This part closes a toy drone's slide-in battery pack and locks the pack in the aircraft. Datum: middle of the pack's underside, z up, insertion toward −y; millimetres.

- Tray: 12.9 high, 17.7 × 34.7 inside near the rim. Side notches 3.4 long at y 1.5 and 14; the rear pair has its floor at z 12.15. Side windows 3.6 long at y ±8, z 9.65 to 11.45. Rear notch 9.2 wide, floor z 10.5.
- Holds down a circuit board, top face z 9.7, 17.3 wide. Its charge lights at (0.6, 2.8) must be visible.
- A socket 5.4 wide at x 4.5 needs its front notch closed above. The aircraft's battery header, which plugs into it, has its face at y −18.6.
- Bay roof at z 13.15, rising to 13.2 at an opening for locking, 7 wide, from y 12.8 to 15.4. Behind the pack, the aircraft's tail is overhead at z 13.3.
- One finger releases it, without tools; it holds a 10 g pack in 1 m falls.
- 200,000 a year.

Closing, clamping and locking all fit in one piece if the material can flex repeatedly. PP does, and injection moulding forms the hooks and spring at no extra assembly cost.

The 0.75 mm plate lies flush with the tray's rim. Two skirts reach down to z 9.7 and hold the board. Hooks on them project 0.6 mm into the tray's windows.

Two slots free a tongue 8 mm wide, rooted at y 6.5. Its catch rises 1.05 mm, with a 30° ramp for going in and a square face that holds about 0.75 mm deep in the roof. Going in, the top of the ramp bends the tongue by 0.75 mm over 14.8 − 6.5 = 8.3 mm; the root strain is 1.5 × 0.75 × 0.75 / 8.3² = 1.2%, low for PP.

Behind the pack the tongue steps down to a tab at z 6.9, which leaves a fingertip 6 mm under the tail. A small lip stops the finger slipping off. A 3 × 3 mm window shows the charge lights.

The model, in CadQuery:

```python
"""Battery lid."""

from math import radians, tan
import cadquery as cq

BOARD_T = 0.8
HEADER_X = 4.5
PACK_W, PACK_L, PACK_H, PACK_WALL = 19, 36, 12.9, 0.75
CELL_SIZE = (17, 30, 7)
CELL_TOP = PACK_WALL + CELL_SIZE[2]
SWELL_ROOM = 1.15
CHARGER_Z = CELL_TOP + SWELL_ROOM
CHARGER_TOP, LID_Z = CHARGER_Z + BOARD_T, PACK_H - PACK_WALL
EAR_Y, SEAT_Y, EAR_L = 1.5, 14, 3  # the board's ears and the lid's tabs sit in notches of the side walls
JACK_SIZE = (5.4, 6, 2.45)  # battery socket
GATE_ROOM = 0.5  # the lid ends so far inside the tray's front face, which keeps its gate's vestige off the battery header
LAMP_AT, LAMP_WINDOW = (0.6, 2.8), (3, 3)  # the charge lights show through the lid
HOOK_Y, HOOK_L, HOOK_TOP, HOOK_H, HOOK_OUT = (-8, 8), 3, 11.3, 1.4, 0.6
LATCH_END, LATCH_W, LATCH_H, LATCH_IN = 15.3, 6, 1.05, 30  # a square catch, 0.75 deep in the roof, with a ramp going in
TONGUE_ROOT = 6.5
TONGUE_W = 8
TONGUE_SLOT = 0.6
TAB_KNEE, TAB_FOOT, TAB_END, TAB_Z = 19, 20.7, 23.5, 6.9  # the tongue ends in a tab, which a finger presses down to free the pack


def slope(angle):
    return tan(radians(angle))


PACK_IN_X, PACK_IN_Y = PACK_W / 2 - PACK_WALL, PACK_L / 2 - PACK_WALL


def tab_line(depth):
    """Knee, foot and end of the catch's tab as (y, z), at that depth under its top face."""
    return [(TAB_KNEE - 0.8 * depth, PACK_H - depth), (TAB_FOOT - 0.8 * depth, TAB_Z - depth), (TAB_END, TAB_Z - depth)]


half = PACK_IN_X + 0.03
plate = cq.Workplane("XY", origin=(0, 0, LID_Z))
lid = plate.rect(2 * half, 2 * PACK_IN_Y).extrude(PACK_WALL).edges("|Z").fillet(0.7)
# closes the notch over the battery socket
lid = lid.union(
    plate.center(HEADER_X, -PACK_IN_Y).rect(JACK_SIZE[0] + 0.1, 2 * (PACK_WALL - GATE_ROOM)).extrude(PACK_WALL)
)
for y in (EAR_Y, SEAT_Y):
    lid = lid.union(plate.center(0, y).rect(PACK_W, EAR_L + 0.1).extrude(PACK_WALL))
lid = lid.cut(plate.center(*LAMP_AT).rect(*LAMP_WINDOW).extrude(PACK_WALL).edges("|Z").fillet(0.8))
lid = lid.cut(
    plate.center(0, TONGUE_ROOT).box(TONGUE_W + 2 * TONGUE_SLOT, PACK_L, PACK_WALL, centered=(True, False, False))
)

# Skirts that hold the board down, with the hooks
lid = lid.union(
    cq.Workplane("XY", origin=(0, 0, CHARGER_TOP))
    .rarray(2 * half - PACK_WALL, 1, 2, 1)
    .rect(PACK_WALL, 2 * PACK_IN_Y - 3)
    .extrude(LID_Z - CHARGER_TOP)
)
hook = (
    cq.Workplane("XZ")
    .polyline([(half, HOOK_TOP - HOOK_H), (half + HOOK_OUT, HOOK_TOP - 0.3), (half + HOOK_OUT, HOOK_TOP), (half, HOOK_TOP)])
    .close()
    .extrude(HOOK_L / 2, both=True)
)
for y in HOOK_Y:
    lid = lid.union(hook.translate((0, y, 0))).union(hook.mirror("YZ").translate((0, y, 0)))

# Tongue with its tab, a lip for the fingernail, and the catch
lid = lid.union(
    cq.Workplane("YZ")
    .polyline([(TONGUE_ROOT, PACK_H), *tab_line(0), *reversed(tab_line(PACK_WALL)), (TONGUE_ROOT, LID_Z)])
    .close()
    .extrude(TONGUE_W / 2, both=True)
)
lid = lid.union(
    cq.Workplane("XY", origin=(0, TAB_END - PACK_WALL, TAB_Z))
    .box(TONGUE_W, PACK_WALL, 0.4, centered=(True, False, False))
)
lid = lid.union(
    cq.Workplane("YZ", origin=(0, LATCH_END, PACK_H))
    .polyline([(0, 0), (0, LATCH_H), (-0.5, LATCH_H), (-0.5 - LATCH_H / slope(LATCH_IN), 0)])
    .close()
    .extrude(LATCH_W / 2, both=True)
)

result = lid
```
